This part closes the underside of a turntable's electrical cabinet. It keeps fingers off live parts and lets out any water that got in.

Measure from the middle of the service opening, which is 360 mm square with its corners cut off by 80 mm. Around it, the floor frame has M4 threads at (±187, ±80) and (±80, ±187). Each has a spacer, 8 mm in diameter and 2 mm high, and a foam seal fills the gap between them. The machine's feet, 60 mm in diameter, stand at (±170, ±170), and the cover must drop straight down between them.

Terminals hang above x = 30 to 178, y = −85 to 102; keep openings away from there. A pressed-in M4 earth stud at (−110, 0) takes the cover's earth lead. The motor above hums, and the cover mustn't drum. Keep it under 1 kg. Yearly need: 300.

I laser-cut it from 2 mm aluminium; drumming is to be tested. It weighs 0.7 kg; the same sheet in steel would be 2.1 kg, over the limit. I leave it bare, because an anodised layer would insulate it from its earth stud.

The outline is 388 mm square, so it laps the opening by 14 mm at the sides. That gives each 8 mm spacer 3 mm of seal on either side, with the screw holes of 4.5 mm along the middle of the lap.

The corners are cut off by 94 mm. On the diagonal the cover then ends 207.9 mm from the middle, and the foot bases begin at 240.4 − 30 = 210.4 mm, so it passes them by 2.5 mm.

Five drains of 5 mm, one in the middle and four at (±130, ±130), let water out. They are too small for a finger, and none lies under the terminals. The earth stud gets a drilled 4 mm hole.

The model, in OpenSCAD:

```openscad
// Service cover.

$fn = 96;

OPENING_W = 360;  // service opening; its cover passes between the feet
OPENING_CORNER = 80;
OPENING_R = 10;
COVER_T = 2;
COVER_LAP = 14;
COVER_SCREW_OUT = 187;
COVER_SCREW_SIDE = 80;
DRAIN_D = 5;  // in the cover's middle and corners, none under a terminal
DRAIN_OUT = 130;
COVER_STUD_X = -110;
COVER_STUD_D = 4;
CLEAR_M4 = 4.5;  // ISO 273
CORNERS = [[1, 1], [-1, 1], [-1, -1], [1, -1]];
COVER_HOLES = [
    for (c = CORNERS, p = [[COVER_SCREW_OUT, COVER_SCREW_SIDE], [COVER_SCREW_SIDE, COVER_SCREW_OUT]])
        [c[0] * p[0], c[1] * p[1]]
];
DRAIN_HOLES = concat([[0, 0]], [for (c = CORNERS) c * DRAIN_OUT]);
eps = 0.01;

// A square with its corners cut off, clear of the legs.
module octagon(width, corner, radius) {
    a = width / 2;
    b = a - corner;
    offset(r = radius) offset(delta = -radius)
        polygon([[a, -b], [a, b], [b, a], [-b, a], [-a, b], [-a, -b], [-b, -a], [b, -a]]);
}

module cover_outline(hole) {
    difference() {
        octagon(OPENING_W + 2 * COVER_LAP, OPENING_CORNER + COVER_LAP, OPENING_R);
        for (p = COVER_HOLES)
            translate(p) circle(d = hole);
    }
}

module cover() {
    difference() {
        linear_extrude(COVER_T) cover_outline(CLEAR_M4);
        for (p = DRAIN_HOLES)
            translate([p[0], p[1], -eps]) cylinder(d = DRAIN_D, h = COVER_T + 2 * eps);
        translate([COVER_STUD_X, 0, -eps]) cylinder(d = COVER_STUD_D, h = COVER_T + 2 * eps);
    }
}

cover();
```
